A trailer jack is worked by pushing a lever to and fro. The lever plugs into a socket on the ratchet; your part is what sticks out, plus what sits inside.

Measure from the socket's floor, which is 146 mm from the axis being turned. The socket is a plain 29 mm bore, 90 mm deep. An M8 set screw, 40 mm long, comes up through its underside at 81.5 mm from the floor and has to hold the lever against pulling out and turning.

The outer end takes a bought soft grip for a 28.6 mm (1 1/8 in) round. The grip covers 97 mm and adds 3 mm beyond the end; the hand pushes at its middle.

A push of 200 N must give at least 67 N·m about the axis. Someone will also lean on it with 1,000 N, and it must not bend. Yearly quantity 2,000, painted, used outdoors.

67 N·m from 200 N puts the hand at least 335 mm from the axis. I make the lever 279 mm long, which puts the hand at 378 mm and gives 75.6 N·m.

The grip sets the outside at 28.6 mm, so stock S355 tube with a 3 mm wall will do, simply sawn. It leaves 0.4 mm in the socket for paint. With 1,000 N sideways at the hand, the tube bends hardest at the socket's mouth, 142 mm away: 142 N·m over 1,401 mm³ is 101 MPa.

One 8.5 mm hole is drilled through the lower wall only, 81.5 mm from the inner end. Under a downward lean that section sees at most about 150 MPa. The set screw passes through it and clamps on the inside of the opposite wall. The screw in its hole keeps the lever from pulling out or turning, and the clamping takes up the play.

The part in CadQuery (millimetres):

```python
"""Lever, along z from its inner end on the socket's floor (z = 0); +x is down in use.

SOCKET_FLOOR, SOCKET_END and LEVER_END count from the axis being turned.
"""

import cadquery as cq

TUBE_D, TUBE_WALL = 28.6, 3  # 1 1/8 in tube, the bore of a standard grip
SOCKET_END = 236
FLANGE_T = 17
SOCKET_FLOOR = 146
LEVER_END = 425
LOCK_HOLE_D = 8.5
LOCK_X = SOCKET_END - FLANGE_T / 2

lock_hole = (
    cq.Workplane("YZ", origin=(0, 0, LOCK_X - SOCKET_FLOOR))
    .circle(LOCK_HOLE_D / 2)
    .extrude(TUBE_D)
)

lever = (
    cq.Workplane("XY")
    .circle(TUBE_D / 2)
    .circle(TUBE_D / 2 - TUBE_WALL)
    .extrude(LEVER_END - SOCKET_FLOOR)
    .cut(lock_hole)
)

result = lever
```
